Roof of a chromatograph cabinet, 1,000 a year, indoors. Datum: bulkhead front face, cabinet centre, bench. Top face at z 532.

- Bulkhead back: y 2; M4 screws at x 0, ±150, z 521. A switch behind it fills x -188 to -168.
- Rear panel inside: y 504; M4 at x -183, -32, 140, z 520.
- Cabinet frame: x ±196.
- M4 screws from above: side panels (±182, 468); deck (-177, 52), (-177, 130), (184, 60), (184, 130), pulling 16 N on the right-hand pair; hood (±120, 492); gauge panel (-130, 429), (20, 429); gas trap (49, 359).
- M4 from below into two 0.7 kg manifolds: x -95, -65, 90, 120, y 382.
- M4 down into a tray beneath: x -167, 157, y 225, 315.
- Keep open x -150 to 140, y 25 to 340 for inlet, detector and tubes.
- Cable bushes for 20 mm holes: (10, 390), (146, 455).
- Protective earth, as mains wiring runs below: lead to a 6.3 x 0.8 mm tab underneath, at (60, 450).

Nobody can hold a nut underneath.

The cover ties front and rear together and carries everything on the roof, yet most of its middle must be open. I use 2 mm DC01 sheet, laser-cut, folded and powder coated.

The opening is 310 x 332 mm with 8 mm corners. It leaves strips of 36 mm on the left and 46 mm on the right, so flanges stiffen the ends: 18 mm down at the front, behind the bulkhead, and 20 mm down at the rear. The front flange starts at x -162, 6 mm clear of the switch.

Seventeen 5.4 mm holes take M4 clinch nuts, since no hand gets underneath. The thread then stands in the nut, not in 2 mm of sheet. The manifolds and the tray have their own threads, so their eight holes are plain 4.5 mm clearance. Two 20 mm holes take the cable bushes.

Powder insulates, so the screws are no sure earth. A steel tab for the earth lead is welded on underneath, at x 60, y 450, before coating, and its blade is masked. The tab is a piece of its own and isn't in the model.

The model, in CadQuery:

```python
"""Top cover."""

from math import sqrt
import cadquery as cq

PRESS_HOLE = {3: 4.2, 4: 5.4}  # for self-clinching nuts and standoffs

HALF, DEPTH, TOP = 200, 505, 533
SKIN, CHASSIS = 1.0, 2.0  # sheet of the panels and of the frame
DIMPLE_H = 3
FRAME = HALF - SKIN - DIMPLE_H  # outer faces of the frame's side flanges
COVER_TOP = TOP - SKIN
BACK = DEPTH - SKIN
WELL = (-160, 150, 18, 350)
WAY_D = 20
VALVE_WAY = (10, 390)
PRESSURE_WAY = (146, 455)
MANIFOLDS = [(-80, 382), (105, 382)]
GAUGE_PANEL_Y = 415
TRAP_AT = (49, 359)
OVEN_X = -32
DOOR_SWITCH_AT = (-178, 519)
SIDES = (-1, 1)
cover_front_screws = [(x, 521) for x in (-150, 0, 150)]
lip_screws = [(s * 182, 468) for s in SIDES]
rear_screws = [(x, 520) for x in (-183, OVEN_X, 140)]
well_screws = [(x, y) for x in (WELL[0] - 7, WELL[1] + 7) for y in (225, 315)]
deck_screws = [(-177, 52), (-177, 130), (184, 60), (184, 130)]
hood_screws = [(x, 492) for x in (-120, 120)]
gauge_panel_screws = [(x, GAUGE_PANEL_Y + 14) for x in (-130, 20)]
manifold_screws = [(x + s * 15, y) for x, y in MANIFOLDS for s in SIDES]


def holes(plane, points, d, depth):
    """Cutters for round holes at points on a plane, to depth along its normal."""
    return plane.pushPoints(points).circle(d / 2).extrude(depth)


def flange(x0, x1, y, out, reach, t):
    """A right-angled flange down from the cover, bent to an inner radius of t. y is its outer face; the sheet arrives along out and ends 2 t short of it."""
    k = 1 - sqrt(0.5)

    def p(u, v):
        return (y + out * u, COVER_TOP - v)

    return (
        cq.Workplane("YZ", origin=(x0, 0, 0))
        .moveTo(*p(-2 * t, 0))
        .threePointArc(p(-2 * t * k, 2 * t * k), p(0, 2 * t))
        .lineTo(*p(0, reach))
        .lineTo(*p(-t, reach))
        .lineTo(*p(-t, 2 * t))
        .threePointArc(p(-t - t * k, t + t * k), p(-2 * t, t))
        .close()
        .extrude(x1 - x0)
    )


t = CHASSIS
sheet = cq.Workplane("XY", origin=(0, 0, COVER_TOP - t))
front = cq.Workplane("XZ", origin=(0, 2 * t, 0))
rear = cq.Workplane("XZ", origin=(0, BACK, 0))

well = (
    cq.Workplane("XY", origin=((WELL[0] + WELL[1]) / 2, (WELL[2] + WELL[3]) / 2, TOP - 5))
    .rect(WELL[1] - WELL[0], WELL[3] - WELL[2])
    .extrude(5)
    .edges("|Z")
    .fillet(8)
)
nuts = lip_screws + deck_screws + hood_screws + gauge_panel_screws + [TRAP_AT]

cover = (
    cq.Workplane("XY", origin=(0, 3 * t, COVER_TOP - t))
    .box(2 * FRAME, BACK - 5 * t, t, centered=(True, False, False))
    .union(flange(DOOR_SWITCH_AT[0] + 16, 190, t, -1, 18, t))
    .union(flange(-190, 190, BACK, 1, 20, t))
    .cut(well)
    .cut(holes(sheet, manifold_screws + well_screws, 4.5, t))
    .cut(holes(sheet, [VALVE_WAY, PRESSURE_WAY], WAY_D, t))
    .cut(holes(sheet, nuts, PRESS_HOLE[4], t))
    .cut(holes(front, cover_front_screws, PRESS_HOLE[4], t))
    .cut(holes(rear, rear_screws, PRESS_HOLE[4], t))
)

result = cover
```
